Requirements for the operator-side plate of a switch's spring drive. It supports the shaft, and a padlocked handle is held by it.

Positions in mm from the shaft's axis, x right, y up:
- Shaft: 13.9 in diameter.
- Posts with 6 mm ends: (90, -19.1), (0, 20), (-17, -43.5), (17, -43.5). The drive spring loads the first with 500 N, away from the shaft.
- Lock bolt: 4 thick, x = 14 to 23, centred on y = 0. It enters from the front, at this one handle position only. With thin padlocks just 1.9 mm of its nose, rounded 2 mm at the corners, stands in the plate. Someone heaving on the locked handle applies 32 N m.
- A key lock may be added at (91, 11.5): keep 18 mm clear around its axis.
- The covers leave room up to y = 28 and x = 103.

We need 20,000 a year.

The heave on a locked handle is the severe load. At 18.5 mm from the axis, 32 N m becomes 1,730 N on the side of the bolt's slot. With only 1.9 mm of the rounded nose in the plate, about 15 mm² bears it. That is 115 MPa, so 2.5 mm of S355 is enough.

The slot is 11 x 5 mm: half a millimetre each side of the bolt, and more at its outer end, so it drops in without careful aiming. A web of 6.5 mm remains between it and the 14 mm shaft hole.

The outline only needs to join the posts, shaft and slot. It tapers from the shaft to the far post, and its upper edge passes almost 20 mm from the key lock's axis. Post holes are 6.1 mm. One flat shape with round and straight-sided holes suits piercing and blanking, with zinc plating after.

CAD program (build123d, mm):

```python
"""Front plate. It leaves room for a keylock's barrel and nut."""

from contextlib import contextmanager
from build123d import *

CUT = Mode.SUBTRACT
DRAFT = 0.6
PLATE_T = 2.5
SHAFT_D = 13.9
CAM_DROOP = 12
STOP_R = 20
POST_END_D = 6
ANCHOR_R = 92
LOCK_T = 4
LOCK_STEM = (14, 23)


def turned(point, angle):
    return tuple(Vector(point).rotate(Axis.Z, angle))[:2]


def polar(r, angle):
    return turned((r, 0), angle)


ANCHOR = polar(ANCHOR_R, -CAM_DROOP)
POSTS = [ANCHOR, (0, STOP_R), (-17, -43.5), (17, -43.5)]


@contextmanager
def layer(start, end, mode=Mode.ADD, draft=DRAFT, plane=Plane.XY):
    """Sketch at start and extrude to end, narrowing by the draft."""
    with BuildSketch(plane.offset(start), mode=Mode.PRIVATE) as sketch:
        yield sketch
    way = plane.z_dir * (end - start)
    solids = [Solid.extrude(face, way) for face in sketch.sketch.faces()]
    if draft:
        neutral = Plane(plane.offset(start).origin, z_dir=way)
        solids = [s.draft(s.faces().filter_by(plane, reverse=True), neutral, draft) for s in solids]
    add(solids, mode=mode)


def straight(start, end, mode=Mode.ADD, plane=Plane.XY):
    return layer(start, end, mode, 0, plane)


def outline(corners, mode=Mode.ADD):
    """A polygon of (x, y) or (x, y, corner radius)."""
    face = Face(Wire.make_polygon([c[:2] for c in corners]))
    for x, y, r in (c for c in corners if len(c) == 3 and c[2]):
        face = face.fillet_2d(r, [face.vertices().sort_by_distance((x, y, 0))[0]])
    add(face if face.normal_at().Z > 0 else -face, mode=mode)


def span(x0, x1, y0, y1, r=0, mode=Mode.ADD):
    outline([(x0, y0, r), (x1, y0, r), (x1, y1, r), (x0, y1, r)], mode)


def discs(d, *places, mode=Mode.ADD):
    with Locations(*(places or [(0, 0)])):
        Circle(d / 2, mode=mode)


def lock_slot(play, mode=Mode.ADD):
    span(LOCK_STEM[0] - play, LOCK_STEM[1] + 1 + play, -LOCK_T / 2 - play, LOCK_T / 2 + play, play, mode)


with BuildPart() as plate:
    with straight(0, PLATE_T):
        outline([(x, y, 5) for x, y in ((-14, 8), (-25, -50), (23, -50), (98, -24), (98, -13), (8, 26), (-6, 26))])
        discs(SHAFT_D + 0.1, mode=CUT)
        discs(POST_END_D + 0.1, *POSTS, mode=CUT)
        lock_slot(0.5, CUT)

result = plate.part
```
